Seal between the rear face of a servo motor and its plastic encoder cover; 100,000 a year.

Requirements, from the shaft axis:
- The cover's rim is 79.5 mm square and 2 mm wide. Each corner is cut back 13.5 mm, with a 5.5 mm radius at the root and 2 mm radii where the cut meets the sides.
- Hard stops in the cover hold the gap at 1.5 mm. It must still seal with the gap and the gasket at their worst limits.
- At (±24, ±24) the stops, 5.3 mm round sleeves with a screw in each, pass through the gap. Coolant can come down the screw holes, so each sleeve needs sealing all round. The cover's pillars there are 10 mm across.
- Nothing may reach within 27 mm of the axis, where the encoder sits.
- Coolant and oil outside, up to 95 °C.
- It must not show beyond the rim.

A flat ring is enough, because both faces are flat and the stops set the gap. It is cut from 2 mm nitrile sheet with a steel-rule die; nitrile stands oil and coolant at this temperature. Squeezed to 1.5 mm it gives up a quarter of its thickness, which leaves a margin for thin sheet and a wide gap.

The outline is 0.8 mm inside the cover's on every side, which hides the edge even when it is squeezed out. Rubber keeps its volume: with the outline only 0.1 mm inside, 1.9 mm of the band would lie under the rim and lose 0.5 mm of height, and if half of that went outward, the edge would move 1.9 × 0.5 / 2 / 1.5 = 0.3 mm and show by 0.2 mm. At 0.8 mm, the 1.2 mm under the rim moves the edge 1.2 × 0.5 / 1.5 = 0.4 mm even if all of it goes outward.

The band is 2.7 mm wide: 1.2 mm lies under the 2 mm rim and 1.5 mm reaches inside it, so the rim stays on rubber even if the gasket lies a little off.

Round each sleeve the band grows into a 12 mm pad with a 5.5 mm hole, which seals the screw from the encoder. The corner cut takes a little off the pad. The centre of the cut's root radius is 7.75 mm from the sleeve's in both directions, so the gasket's edge passes 7.75 × √2 − 5.5 − 0.8 = 4.66 mm from the sleeve's centre. That bares 0.3 mm of the pillar on the outside, but leaves 4.66 − 2.75 = 1.9 mm of rubber beyond the hole, so the sleeve is still sealed all round. Even if all that this strip loses in height goes outward, its edge moves 1.9 × 0.5 / 1.5 = 0.6 mm and stays inside the cover's. The pads end 27.9 mm from the axis. Once the cover is on, the sleeves in their holes also keep the gasket in place.

The part in build123d (millimetres):

```python
"""Cover gasket."""

import math
from build123d import *

FLANGE = 80
RELIEF, RELIEF_R, BODY_EDGE_R = 13.5, 5.5, 1.5  # room for the head of an ISO 4762 M6 bolt
GASKET_T = 2
GASKET_W = 3.5
GASKET_INSET = 0.8  # inside the cover's outline, since squeezing moves the edge outward
GASKET_PAD_D = 12
COVER_W = 79.5
COVER_WALL = 2
COVER_SCREW_AT = 24
SLEEVE_HOLE = 5.5


def turned(point, degrees):
    return tuple(Vector(point).rotate(Axis.Z, degrees))[:2]


COVER_SCREWS = [turned((COVER_SCREW_AT, COVER_SCREW_AT), 90 * k) for k in range(4)]


def body_outline(z, width=FLANGE, inset=0, edge_r=BODY_EDGE_R):
    """The square of the housing with its four corner reliefs; inset moves every side inward."""
    relief = RELIEF + RELIEF_R
    with BuildSketch(Plane.XY.offset(z)) as outline:
        Rectangle(width - 2 * inset, width - 2 * inset)
        with GridLocations(width - RELIEF + RELIEF_R, width - RELIEF + RELIEF_R, 2, 2):
            RectangleRounded(relief + 2 * inset, relief + 2 * inset, RELIEF_R + inset, mode=Mode.SUBTRACT)
        fillet([v for v in outline.vertices() if max(abs(v.X), abs(v.Y)) > width / 2 - inset - 0.01], edge_r)
    return outline.sketch


with BuildPart() as gasket:
    extrude(body_outline(0, COVER_W, GASKET_INSET, COVER_WALL - GASKET_INSET), amount=GASKET_T)
    with BuildSketch() as opening:
        add(body_outline(0, COVER_W, GASKET_W, 1))
        with Locations(*COVER_SCREWS):
            Circle(GASKET_PAD_D / 2, mode=Mode.SUBTRACT)
        fillet([v for v in opening.vertices() if min(math.dist((v.X, v.Y), p) for p in COVER_SCREWS) < GASKET_PAD_D / 2 + 0.01], 1)
        with Locations(*COVER_SCREWS):
            Circle(SLEEVE_HOLE / 2)
    extrude(amount=GASKET_T, mode=Mode.SUBTRACT)

result = gasket.part
```
